Design the side plate of the middle arm of a demolition robot. Two of them, 144 mm over their outer faces, form a box with closing plates 124 mm wide and 10 mm thick.

Datum is the top pivot; x runs to the elbow, z toward the cylinders. A tube of 90 mm passes through at x = 0 and one of 85 mm at x = 2,135. Cheek plates that carry the cylinder pins lie on the outside from x = 810 to 1,440. A cylinder eye of 52 mm radius sits at (1,053, 160).

If the elbow is blocked, the cylinder bends the arm with 26 kNm at x = 1,440. Hose clamps screw on at x = 728 and 1,552, z = -6: four M8 each, 18 mm to both sides in x and 42 mm in z. Outdoor work, 100 plates a year.

Depth is the cheap way to carry bending, so the plate is 140 mm deep between the pivots: 58 mm toward the cylinders, where the eye leaves 108, and 82 mm on the free side. With the closing plates the box has a section modulus of 215 cm3, and 26 kNm gives 121 MPa. S355 in 10 mm carries that with a factor of 2.9.

The ends are rounded to 58 mm about the pivots, which leaves 13 mm of plate round the larger tube. The free edge slopes down to those ends.

It is laser-cut in one piece, 2,251 mm long, with the tube holes 0.3 mm over size so that the tubes slip in for welding. The eight clamp holes are drilled and tapped M8 straight into the plate. The same plate serves left and right.

The part in FreeCAD (millimetres):

```python
"""Second arm web, drawn flat: y here is the brief's z, and z runs through the plate's thickness."""

import math
import FreeCAD as App
import Part
from FreeCAD import Vector

SLIP = 0.3  # a hole is so much over the boss that is welded into it
MIDDLE_BOSS = 85
ARM_2_L = 2135
ARM_2_T = 10
ARM_2_TOP = -82
ARM_2_R = 58
ARM_2_CORNER = 55
TOP_TUBE_D = 90
ARM_2_CLAMPS = (728, 1552)
ARM_2_CLAMP_Z = -6
WIDE_CLAMP_SCREW = 8
WIDE_CLAMP_REACH = 42
WIDE_CLAMP_ROWS = (-18, 18)


def polar(radius, angle, at=(0, 0)):
    return Vector(at[0] + radius * math.cos(math.radians(angle)), at[1] + radius * math.sin(math.radians(angle)), 0)


def heading(p, q):
    return math.degrees(math.atan2(q[1] - p[1], q[0] - p[0]))


def belt_sides(circles):
    """The outward direction of each straight side of a belt that runs anticlockwise."""
    return [heading(a, b) - math.degrees(math.acos((a[2] - b[2]) / math.dist(a[:2], b[:2]))) for a, b in zip(circles, [*circles[1:], circles[0]])]


def belt(circles):
    sides = belt_sides(circles)
    edges = []
    for k, (here, there) in enumerate(zip(circles, [*circles[1:], circles[0]])):
        come, go, radius = sides[k - 1], sides[k], here[2]
        turn = (go - come) % 360
        edges.append(Part.Arc(*(polar(radius, come + turn * part, here) for part in (0, 0.5, 1))).toShape())
        edges.append(Part.LineSegment(polar(radius, go, here), polar(there[2], go, there)).toShape())
    return Part.Face(Part.Wire(edges))


def holes(d, spots):
    """Cutters for holes square to the plate, right through."""
    return [Part.makeCylinder(d / 2, ARM_2_T + 2, Vector(x, y, -1)) for x, y in spots]


def clamp_screws(at=(0, 0)):
    return [(at[0] + row, at[1] + side * WIDE_CLAMP_REACH) for row in WIDE_CLAMP_ROWS for side in (-1, 1)]


ARM_2_BELT = [(0, 0, ARM_2_R), (ARM_2_CORNER + 4, ARM_2_TOP + 2 * ARM_2_T, 2 * ARM_2_T), (ARM_2_L - ARM_2_CORNER - 4, ARM_2_TOP + 2 * ARM_2_T, 2 * ARM_2_T), (ARM_2_L, 0, ARM_2_R)]

plate = belt(ARM_2_BELT).extrude(Vector(0, 0, ARM_2_T))
cutters = holes(TOP_TUBE_D + SLIP, [(0, 0)])
cutters += holes(MIDDLE_BOSS + SLIP, [(ARM_2_L, 0)])
cutters += holes(WIDE_CLAMP_SCREW, [spot for x in ARM_2_CLAMPS for spot in clamp_screws((x, ARM_2_CLAMP_Z))])

result = plate.cut(cutters)
Part.show(result)
```
